In a drone's camera gimbal, this link joins the yaw motor above to the roll motor behind the camera. Datum: the yaw motor's lower face, on its vertical axis.

- Yaw motor: 35 mm across, two M2.5 threads 9.5 mm to either side of the axis, 5 mm deep.
- Roll motor: 30 mm across, its axis level and fore-and-aft, 65.5 mm below the datum. Its rear face is 58 mm behind the yaw axis, with two M2.5 threads 8 mm to either side.
- All four screws are M2.5 x 8.
- A 3 mm lead comes down through the yaw axis.
- What hangs on the roll motor weighs about 0.3 kg, centred near the yaw axis; 3 g on landing.
- From 25 mm below the datum down, the space in front of the roll motor's rear face belongs to the camera. Tilted down and rolled, the camera lifts a rear corner higher still, to 6 mm below the datum at 22 mm in front of the yaw axis.
- The camera levels itself by its own sensor.
- 100 a year.

The link has to drop behind the camera, so it becomes an L: back from the yaw motor, then down to the roll motor. It is 24 mm wide and 6 mm thick. At 3 g the camera bends the upright with 9 N × 61 mm = 0.55 N m, which over 144 mm³ is under 4 MPa, low for PA12. At rest it sags a little over 1°, and the camera's sensor takes that out, so metal would add mass for nothing. Printing makes the shape in one piece without a tool.

The corner is rounded to 20 mm outside and 14 inside, which keeps the thickness constant where bending is greatest. Each end widens to a disc, 35 and 31 mm, so the motors sit on full faces. As drawn, the camera's raised corner passes only 0.3 mm under the yaw disc's front edge. The sag at rest adds over 1 mm to that, but the disc must not grow thicker.

Counterbores leave 4 mm under the screw heads. An 8 mm screw then enters the motor by 4 mm and can't bottom in its 5 mm thread. A 7 mm hole on the yaw axis passes the lead.

The model, in FreeCAD:

```python
"""Yaw arm."""

import FreeCAD as App
import Part
from FreeCAD import Vector
from math import cos, radians, sin

Y = Vector(0, 1, 0)
Z = Vector(0, 0, 1)
BOTH = (1, -1)
CLEAR = {2: 2.4, 2.5: 2.9, 3: 3.4, 4: 4.5, 5: 5.5}  # clearance holes
BEAM_Z = 433
CAMERA_AT = (7, -22, 312)
MOUNT_H = 15.5
DAMPER_H = 17
DAMPER_T = 2
YAW_TOP = BEAM_Z - MOUNT_H - DAMPER_H - 2 * DAMPER_T
YAW_MOTOR = (35, 7, 19, 9.5)
ROLL_MOTOR = (30, 7, 18, 8)
YOKE_BACK, YOKE_T, YAW_ARM_T = 34, 6, 6
ROLL_Y = YOKE_BACK + YOKE_T + ROLL_MOTOR[2]


def add_round(shape, at, way, d, long):
    return shape.fuse(Part.makeCylinder(d / 2, long, Vector(*at), way)).removeSplitter()


def hole(shape, at, way, d, deep):
    return shape.cut(Part.makeCylinder(d / 2, deep, Vector(*at), way))


ROLL_DROP = YAW_TOP - YAW_MOTOR[2] - CAMERA_AT[2]


def make_yaw_arm():
    back = ROLL_Y + YAW_ARM_T
    bend = 20  # outer radius; the inner one shares its centre
    inner = bend - YAW_ARM_T

    def side(y, z):
        return Vector(-12, y, z)

    def on_bend(r, angle):
        a = radians(angle)
        return side(back - bend + r * cos(a), -bend + r * sin(a))

    outline = Part.Wire([
        Part.LineSegment(side(0, 0), on_bend(bend, 90)).toShape(),
        Part.Arc(on_bend(bend, 90), on_bend(bend, 45), on_bend(bend, 0)).toShape(),
        Part.LineSegment(on_bend(bend, 0), side(back, -ROLL_DROP)).toShape(),
        Part.LineSegment(side(back, -ROLL_DROP), side(ROLL_Y, -ROLL_DROP)).toShape(),
        Part.LineSegment(side(ROLL_Y, -ROLL_DROP), on_bend(inner, 0)).toShape(),
        Part.Arc(on_bend(inner, 0), on_bend(inner, 45), on_bend(inner, 90)).toShape(),
        Part.LineSegment(on_bend(inner, 90), side(0, -YAW_ARM_T)).toShape(),
        Part.LineSegment(side(0, -YAW_ARM_T), side(0, 0)).toShape(),
    ])
    arm = Part.Face(outline).extrude(Vector(24, 0, 0))
    down = Z * -1
    arm = add_round(arm, (0, 0, 0), down, YAW_MOTOR[0], YAW_ARM_T)
    arm = add_round(arm, (0, ROLL_Y, -ROLL_DROP), Y, ROLL_MOTOR[0] + 1, YAW_ARM_T)
    arm = hole(arm, (0, 0, 0), down, 7, YAW_ARM_T)
    for s in BOTH:
        arm = hole(arm, (s * YAW_MOTOR[3], 0, 0), down, CLEAR[2.5], YAW_ARM_T)
        arm = hole(arm, (s * YAW_MOTOR[3], 0, -4), down, 5.2, YAW_ARM_T)  # counterbore
        arm = hole(arm, (s * ROLL_MOTOR[3], ROLL_Y, -ROLL_DROP), Y, CLEAR[2.5], YAW_ARM_T)
        arm = hole(arm, (s * ROLL_MOTOR[3], ROLL_Y + 4, -ROLL_DROP), Y, 5.2, YAW_ARM_T)
    return arm.removeSplitter()


result = make_yaw_arm()
Part.show(result)
```
